The 3D camera in a robot's head is held from behind by the narrow end of an upright plate, the spine. A part is needed to join the two.

- Datum: the centre of the camera's rear face; x across, z up.
- The rear face is 196 x 50 mm, with two M5 threads 8 mm deep at x = ±45, z = 0.
- The spine ends in a flat edge parallel to that face, 20 mm wide in x and 40 mm high, centred on it. It has M5 threads at x = 0, z = ±10.
- The camera must lie flat, with nothing between it and this part.
- The camera weighs 0.9 kg, with its centre of mass 40 mm in front of the face. Its aim must not shift once calibrated.
- It is mounted after this part is on the spine, with screws put in from behind.
- 40 a year, enclosed and dry.

Fitting order decides the holes. The two middle screws go in first, from the camera's side, so they are countersunk and leave the face flat. The two outer screws follow from behind at x = ±45, where a driver passes well clear of the 20 mm spine.

One flat plate does this: 120 x 44 mm with rounded corners, cut by laser from 6 mm 6061 aluminium, then drilled and countersunk. It stays within the camera's outline and leaves 12 mm of metal beyond the outer holes.

The M5 heads sink about 2.9 mm, so half of the 6 mm remains under them; a 3 mm sheet would leave almost nothing to clamp. The static load is small, 0.9 x 9.81 x 0.04 = 0.35 N m. The thickness therefore serves the screws and a steady aim, not strength.

CAD program (CadQuery, mm):

```python
"""Scanner plate. In the camera's frame: y runs back, and the centre of the camera's rear face lies at (0, 90, -4)."""

import cadquery as cq

SCANNER = (196, 80, 50)
SCANNER_Y = 10
SCANNER_Z = -4
PLATE_T = 6
THREADS = {2.5: (0.45, 2.7, 4.5), 3: (0.5, 3.4, 5.5), 4: (0.7, 4.5, 7), 5: (0.8, 5.5, 8.5), 6: (1, 6.6, 10), 8: (1.25, 9, 13), 10: (1.5, 11, 16), 12: (1.75, 13.5, 18)}

PLATE_Y = SCANNER_Y + SCANNER[1]
NOSE_SCREWS, SCANNER_SCREWS = ((0, -10), (0, 10)), ((-45, 0), (45, 0))

plate = (
    cq.Workplane("XZ", origin=(0, PLATE_Y, SCANNER_Z))
    .rect(120, 44)
    .extrude(-PLATE_T)
    .edges("|Y")
    .fillet(5)
)

# For ISO 10642 heads.
plate = plate.cut(
    cq.Workplane("XZ", origin=(0, PLATE_Y, SCANNER_Z))
    .pushPoints(SCANNER_SCREWS)
    .circle(THREADS[5][1] / 2)
    .extrude(-PLATE_T)
)
plate = (
    cq.Workplane("XZ", origin=(0, PLATE_Y, SCANNER_Z))
    .add(plate.val())
    .pushPoints(NOSE_SCREWS)
    .cskHole(THREADS[5][1], 2 * 1.12 * 5, 90)
)

result = plate
```
